- Needed: 200,000 a year of an intermediate gear for a wheel drive, free to turn on a fixed 2 mm hardened pin.
- Heights z are along the pin, from the gearbox datum.
- Driven by a brass pinion: 12 teeth, module 0.5, shift +0.3, 12.5 mm away, z 3.2 to 7.7. Reduction here about 3.2:1.
- Drives an acetal wheel: 37 teeth, module 0.5, shift -0.3, 12.75 mm away, z 7.3 to 10.6. Reduction there about 2.6:1.
- The pin's seat is a boss of 2.3 mm radius that ends at z 5.35. The cover's thrust ring is at z 11.65.
- Speed 1,550 rpm; 0.046 N m at stall, both directions.
- Grease at assembly only.

The centres and ratios fix the teeth: 38 on the wheel and 14 on the pinion, both module 0.5. Shifts of -0.3 and +0.3 keep both centre distances standard.

I mould both in one piece, so no joint has to carry torque between them. PA6 runs well against the brass before it and the acetal after it.

The wheel is 3 mm wide at z 3.8 to 6.8, inside the driving pinion's length. That level overlaps the pin's boss, so the gear is hollow there to 2.6 mm radius. Above the boss a 2.05 mm bore runs for 6 mm, from z 5.5 to 11.5, with 0.15 mm of play at each end.

Recesses on both faces thin the wheel to a 1.6 mm web, which evens out the shrinkage and keeps the teeth round. Three gates lie in the recess, so their stubs cannot touch a thrust face.

At stall the pinion's teeth carry 0.046 / 0.0035 = 13 N.

CAD program (FreeCAD, mm):

```python
"""First gear."""

import math
import FreeCAD as App
import Part
from FreeCAD import Vector


def polar(radius, angle, z=0):
    return Vector(radius * math.cos(math.radians(angle)), radius * math.sin(math.radians(angle)), z)


def lean(height, angle):
    """How far a drafted wall moves over its height."""
    return height * math.tan(math.radians(angle))


DRAFT = 1
LEAD_IN = 0.3
CORNER_R = 0.6
STAGES = [(0.5, (12, 0.3), (38, -0.3)), (0.5, (14, 0.3), (37, -0.3)), (0.6, (13, 0.3), (37, -0.3)), (0.8, (10, 0.4), (26, 0))]
PRESSURE_ANGLE, BACKLASH, DEDENDUM, TIP_ROOM, ROOT_FILLET, GEAR_RIM = 20, 0.14, 1.25, 0.25, 0.38, 2.6  # the last four in modules
CENTRES = [12.5, 12.75, 15, 14.7]  # distance from each wheel to its pinion
WHEEL_LEVELS = [(3.8, 6.8), (7.3, 10.6), (11.1, 14.9), (3, 10.6)]
PINION_ENDS = [11.5, 15.2, 3.2]  # free ends of the compound gears' pinions
SEAT_ROOM_R, SEAT_ROOM_TOP = 2.6, 5.5  # the first gear is hollow over its pin's seat
GEAR_WEBS, GEAR_HUBS_R, RECESS_DRAFT = [1.6, 1.6, 1.6, 2], [3.6, 3.6, 3.6, 5.3], 4
GATE_D, GATES = 1, 3
GEAR_BORE = 2.05


def post(at, radius, start, end, draft=DRAFT):
    """A round boss or hole along z that has its radius at start and narrows toward end."""
    height = abs(end - start)
    tip = radius - lean(height, draft)
    base = at + Vector(0, 0, min(start, end))
    if draft:
        low, high = (radius, tip) if end > start else (tip, radius)
        return Part.makeCone(low, high, height, base)
    return Part.makeCylinder(radius, height, base)


PINION, WHEEL = 1, 2  # places in a stage


def root_radius(stage, gear):
    teeth, shift = STAGES[stage][gear]
    return STAGES[stage][0] * (teeth / 2 - DEDENDUM + shift)


def tip_radius(stage, gear):
    return CENTRES[stage] - root_radius(stage, PINION if gear == WHEEL else WHEEL) - TIP_ROOM * STAGES[stage][0]


def toothing(stage, gear, z):
    """An involute spur gear's outline with filleted roots, and a tooth on +x."""
    module, (teeth, shift), angle = STAGES[stage][0], STAGES[stage][gear], math.radians(PRESSURE_ANGLE)
    pitch, root, tip, blend = module * teeth / 2, root_radius(stage, gear), tip_radius(stage, gear), ROOT_FILLET * module
    base = pitch * math.cos(angle)
    involute = lambda a: math.tan(a) - a
    thick = module * (math.pi / 2 + 2 * shift * math.tan(angle)) - BACKLASH / 2
    half = lambda r: math.degrees(thick / (2 * pitch) + involute(angle) - involute(math.acos(min(base / r, 1))))

    # The fillet leaves the flank at the radius form, on the involute or on the radial line under it, and meets the root circle at the angle foot
    if root + blend > math.hypot(base, blend):
        form, foot = math.hypot(base, math.sqrt((root + blend) ** 2 - base ** 2) - blend), half(root + blend) + math.degrees(blend / base)
    else:
        form, foot = math.sqrt((root + blend) ** 2 - blend ** 2), half(base) + math.degrees(math.asin(blend / (root + blend)))
    radii = [form + (tip - form) * k / 5 for k in range(6)]

    def flank(side):
        curve = Part.BSplineCurve()
        curve.interpolate([polar(r, side * half(r), z) for r in radii[::-side]])
        return curve.toShape()

    def root_fillet(side):
        ends = [polar(root, side * foot, z), polar(form, side * half(form), z)][::-side]
        centre = polar(root + blend, side * foot, z)
        toward = (ends[0] + ends[1]) * 0.5 - centre
        return Part.Arc(ends[0], centre + toward * (blend / toward.Length), ends[1]).toShape()

    tip_arc = Part.Arc(*[polar(tip, side * half(tip), z) for side in (-1, 0, 1)]).toShape()
    root_arc = Part.Arc(*[polar(root, a, z) for a in (foot, 180 / teeth, 360 / teeth - foot)]).toShape()
    tooth = [root_fillet(-1), flank(-1), tip_arc, flank(1), root_fillet(1), root_arc]
    edges = [edge.rotated(Vector(0, 0, 0), Vector(0, 0, 1), 360 * k / teeth) for k in range(teeth) for edge in tooth]
    return Part.Face(Part.Wire(edges))


def wheel_recess(stage):
    """Inner radius, outer radius and depth of the recess in each face of a wheel."""
    foot, top = WHEEL_LEVELS[stage]
    return GEAR_HUBS_R[stage], root_radius(stage, WHEEL) - GEAR_RIM * STAGES[stage][0], (top - foot - GEAR_WEBS[stage]) / 2


def gate_places(stage):
    """A compound gear is gated in its sunk web, clear of the thrust faces."""
    hub, rim, _ = wheel_recess(stage)
    return [polar((hub + rim) / 2, 360 * k / GATES) for k in range(GATES)]


def gear_wheel(stage):
    """The large wheel of a stage, cored on both sides to a web."""
    (foot, top), (hub, rim, depth) = WHEEL_LEVELS[stage], wheel_recess(stage)
    wheel = toothing(stage, WHEEL, foot).extrude(Vector(0, 0, top - foot))
    for face, floor in ((foot, foot + depth), (top, top - depth)):
        recess = post(Vector(), rim, face, floor, RECESS_DRAFT).cut(post(Vector(), hub, face, floor, -RECESS_DRAFT))
        corners = [e for e in recess.Edges if isinstance(e.Curve, Part.Circle) and abs(e.CenterOfMass.z - floor) < 1e-4]
        wheel = wheel.cut(recess.makeFillet(CORNER_R / 2, corners))
    return wheel


stage = 0

foot, top = WHEEL_LEVELS[stage]
middle = (foot + top) / 2
pinion = toothing(stage + 1, PINION, middle).extrude(Vector(0, 0, PINION_ENDS[stage] - middle))
gear = gear_wheel(stage).fuse(pinion)
gear = gear.cut(post(Vector(), SEAT_ROOM_R, foot, SEAT_ROOM_TOP))
for at in gate_places(stage):  # the gates' stubs end within the recess
    gear = gear.fuse(post(at, GATE_D / 2, middle, foot, 0))

# A straight bore with a chamfer at each mouth
low, high = SEAT_ROOM_TOP, PINION_ENDS[stage]
gear = gear.cut(post(Vector(), GEAR_BORE / 2, low, high, 0))
for mouth, end in ((low, low + LEAD_IN), (high, high - LEAD_IN)):
    gear = gear.cut(post(Vector(), GEAR_BORE / 2 + LEAD_IN, mouth, end, 45))

result = gear.removeSplitter()
Part.show(result)
```
